This gear turns the steering horn of a model car, with 2.55 N m at stall and 127 N of side pull. Datum: its underside on its axis, z up, mm.
- Driving pinion: 11 teeth, module 0.4, 20 degrees, shift +0.4, z 1.9 to 6.4, centres 10.4, ratio 41:11.
- Lower bearing, 6 x 10 x 2.5, z 0 to 2.5, on a fixed post; its outer ring turns with the gear.
- Upper bearing, same size, z 9.1 to 11.6, fixed in the case; 0.1 end play. O-ring 6 x 0.8 up to z 12.7.
- Horn: 25 V teeth, 5.9 over tips, 5.3 root, z 13.1 to 17.7; M3 screw.
- Sensor tang from below, 3 x 1.6, springy, up to z 4.7; at mid travel its 3 mm side lies square to the line to the pinion.
- Stop pin 2.5 x 5, radius 5.7, opposite the pinion, top at z 8.6; 447 N.
- Room: radius 8.7 up to z 6.3, but 7.6 towards the pinion below z 1.6, where another gear turns; above z 6.3, 3.4 towards the pinion.
- Gears must lift out by hand. 10,000 a year.

Wheel, shaft and spline are one piece, so no joint has to carry 2.55 N m. The V spline and the blind sensor slot are awkward to cut, so the blank is metal injection moulded with both. Turning, drilling, hobbing, case-hardening and grinding of the bearing seats follow.

The 41 teeth are 4 wide and 16.9 across, 0.26 from the case. Below them a 12 mm skirt surrounds the lower bearing, pressed into a 9.99 seat. Behind it, a 1.5 mm slot grips the 1.6 tang without play.

A 6.5 mm shoulder stops 0.1 short of the upper bearing. The journal is 5.99, so it slides out by hand. At the spline's root, round the M3 thread, torsion is 2,550 / 26.2 = 97 MPa.

The stop pin's hole lies 0.6 from a hardened tooth root. It is 2.52 wide, a slip fit, because a press fit would strain that thin wall. Retaining compound holds the pin, and the case's ceiling, 0.5 above it, keeps it from coming out.

The part in CadQuery (millimetres):

```python
"""Output gear. Wheel, shaft and spline in one piece; z = 0 is the underside of its skirt.

The constants that end in _Z are heights over the servo's underside, which lies 25 lower.
"""

import math
import cadquery as cq

DECK_Z = 23.2  # joint of middle case and top case, level with the gear deck
EDGE_BREAK = 0.2
LEAD_IN = 0.3
# pinion, wheel, module, shift, backlash
MESH_4 = (11, 41, 0.4, 0.4, 0.02)  # the output gear's nickel takes some of this backlash
PRESSURE_ANGLE = 20
BUSH_FLANGE_T = 0.3
REAM_STOCK, REAM_ROOM = 0.2, 0.5  # a blind seat is drilled this much smaller and deeper
SHIM_T = 0.3
GEAR_PLAY = 0.2  # end play; the shim sets it between 0.1 and this
WHEEL_1_W = 1
WHEEL_3_W = 2.2
PINION_1_L = 1.9
PINION_3_L = 4.5
WHEEL_GAP = 0.5  # between gears that pass over each other; 0.3 is left when the lower one floats up
GEAR_1_Z = DECK_Z + BUSH_FLANGE_T
GEAR_2_Z = GEAR_1_Z + WHEEL_1_W + WHEEL_GAP
GEAR_3_Z = GEAR_1_Z + WHEEL_1_W + PINION_1_L + WHEEL_GAP
WHEEL_3_Z = GEAR_3_Z + PINION_3_L
CEILING_Z = WHEEL_3_Z + WHEEL_3_W + SHIM_T + GEAR_PLAY
BEARING_W = 2.5
BEARING_RELIEF_D, BEARING_RELIEF_H = 8.6, 0.2
BEARING_SEAT_D = 9.99  # N7: the outer rings are pressed into the output gear and the top case
JOURNAL_D = 5.99  # g6 on post and shaft: the gears come out by hand
END_PLAY = 0.1  # under the upper bearing, so that the case screws don't load the balls
OUTPUT_Z = GEAR_2_Z  # underside of the skirt, on the post's shoulder
SKIRT_D, SKIRT_H, OUTPUT_WHEEL_W = 12, 1.9, 4
SHOULDER_D, SHOULDER_R = 6.5, 0.4
SPLINE_TEETH, SPLINE_D, SPLINE_ROOT_D, SPLINE_LAND = 25, 5.9, 5.3, 0.1
SPLINE_Z, SPLINE_TOP_Z, SPLINE_END_D, SPLINE_CHAMFER_H = 38.1, 42.7, 5, 0.8
HORN_SCREW_D, HORN_THREAD_L, HORN_DRILL_D, HORN_DRILL_L, HORN_SINK_D = 3, 5.5, 2.5, 7.5, 4.1  # M3 horn screw
KEY_SLOT_L, KEY_W, KEY_SLOT_H = 4.8, 1.5, 2.2  # for the potentiometer's tang
STOP_R = 5.7
STOP_PIN_D = 2.5
STOP_HOLE_D = 2.52
STOP_HOLE_L = 2.3
OUTPUT_TOP_Z = OUTPUT_Z + SKIRT_H + OUTPUT_WHEEL_W
SHOULDER_Z = CEILING_Z - END_PLAY


def level(z):
    return cq.Workplane("XY", origin=(0, 0, z))


def polar(r, angle):
    return r * math.cos(angle), r * math.sin(angle)


def wheel_of(mesh):
    """The wheel's teeth, module, shift and backlash."""
    _, wheel, module, shift, backlash = mesh
    return wheel, module, -shift, backlash


def tip_d(gear):
    teeth, module, shift, _ = gear
    return module * (teeth + 2 + 2 * shift)


def root_d(gear):
    teeth, module, shift, _ = gear
    return module * (teeth - 2.5 + 2 * shift)


def half_tooth(r, gear):
    """Half the angle that an involute tooth spans at radius r."""
    teeth, module, shift, backlash = gear
    pressure = math.radians(PRESSURE_ANGLE)
    roll = math.acos(min(module * teeth / 2 * math.cos(pressure) / r, 1))
    thickness = math.pi / 2 + 2 * shift * math.tan(pressure) - backlash / module
    return thickness / teeth + (math.tan(pressure) - pressure) - (math.tan(roll) - roll)


def gear_outline(plane, gear):
    """Spur teeth, the first one along +x."""
    teeth = gear[0]
    root, tip, pitch = root_d(gear) / 2, tip_d(gear) / 2, 2 * math.pi / teeth
    flank = [(r, half_tooth(r, gear)) for r in (root, (root + tip) / 2, tip)]
    outline = plane.moveTo(*polar(root, -flank[0][1]))
    for at in (k * pitch for k in range(teeth)):
        rising = [polar(r, at - half) for r, half in flank]
        falling = [polar(r, at + half) for r, half in reversed(flank)]
        outline = (
            outline.threePointArc(rising[1], rising[2])
            .threePointArc(polar(tip, at), falling[0])
            .threePointArc(falling[1], falling[2])
            .threePointArc(polar(root, at + pitch / 2), polar(root, at + pitch - flank[0][1]))
        )
    return outline.close()


def spline_corners():
    """V teeth, with a land at tip and root."""
    pitch = 2 * math.pi / SPLINE_TEETH
    tooth = [(SPLINE_ROOT_D, 0, -1), (SPLINE_ROOT_D, 0, 1), (SPLINE_D, 0.5, -1), (SPLINE_D, 0.5, 1)]
    return [polar(d / 2, (k + at) * pitch + side * SPLINE_LAND / d) for k in range(SPLINE_TEETH) for d, at, side in tooth]


def spline():
    """The shaft's splined end, at its height over the skirt's underside; the grooves run out on the journal's lead-in."""
    top, length = SPLINE_TOP_Z - OUTPUT_Z, SPLINE_TOP_Z - SPLINE_Z + LEAD_IN
    cone = cq.Solid.makeCone(
        SPLINE_END_D / 2 + (SPLINE_D - SPLINE_END_D) / 2 * length / SPLINE_CHAMFER_H,
        SPLINE_END_D / 2,
        length,
        cq.Vector(0, 0, top - length),
    )
    return level(top - length).polyline(spline_corners()).close().extrude(length).intersect(cq.Workplane(obj=cone))


def bearing_recess(seat_d):
    """The output gear's hollow: the lower bearing's seat, a relief for its inner ring, and the potentiometer's slot, with their lead-ins."""
    key_z = BEARING_W + BEARING_RELIEF_H
    profile = [
        (0, 0),
        (seat_d / 2 + LEAD_IN, 0),
        (seat_d / 2, LEAD_IN),
        (seat_d / 2, BEARING_W),
        (BEARING_RELIEF_D / 2, BEARING_W),
        (BEARING_RELIEF_D / 2, key_z),
        (0, key_z),
    ]
    slot_mouth = cq.selectors.BoxSelector(
        (-KEY_W, -KEY_SLOT_L, key_z - 0.1), (KEY_W, KEY_SLOT_L, key_z + 0.1), boundingbox=True
    )
    return (
        cq.Workplane("XZ")
        .polyline(profile)
        .close()
        .revolve(360, (0, 0, 0), (0, 1, 0))
        .union(level(key_z).slot2D(KEY_SLOT_L, KEY_W, 90).extrude(KEY_SLOT_H))
        .edges(slot_mouth)
        .chamfer(LEAD_IN)
    )


wheel_top, shoulder, spline_z, top = (z - OUTPUT_Z for z in (OUTPUT_TOP_Z, SHOULDER_Z, SPLINE_Z, SPLINE_TOP_Z))
gear = (
    gear_outline(level(SKIRT_H), wheel_of(MESH_4))
    .extrude(OUTPUT_WHEEL_W)
    .union(level(0).circle(SHOULDER_D / 2).extrude(shoulder))
    .edges(cq.selectors.NearestToPointSelector((0, 0, wheel_top)))
    .fillet(SHOULDER_R)
    .union(level(0).circle(SKIRT_D / 2).extrude(SKIRT_H))
    .union(level(0).circle(JOURNAL_D / 2).extrude(spline_z))
    .faces(">Z")
    .edges()
    .chamfer(LEAD_IN)
    .union(spline())
    .cut(bearing_recess(BEARING_SEAT_D))
)
gear = (
    gear.copyWorkplane(level(wheel_top))
    .pushPoints([(-STOP_R, 0)])
    .cskHole(STOP_HOLE_D, STOP_HOLE_D + 2 * EDGE_BREAK, 90, STOP_HOLE_L)
    .pushPoints([(-STOP_R, 0)])
    .hole(STOP_PIN_D - REAM_STOCK, STOP_HOLE_L + REAM_ROOM)
)
gear = (
    gear.copyWorkplane(level(top))
    .pushPoints([(0, 0)])
    .cskHole(HORN_SCREW_D, HORN_SINK_D, 90, HORN_THREAD_L)
    .pushPoints([(0, 0)])
    .hole(HORN_DRILL_D, HORN_DRILL_L)
)

result = gear
```
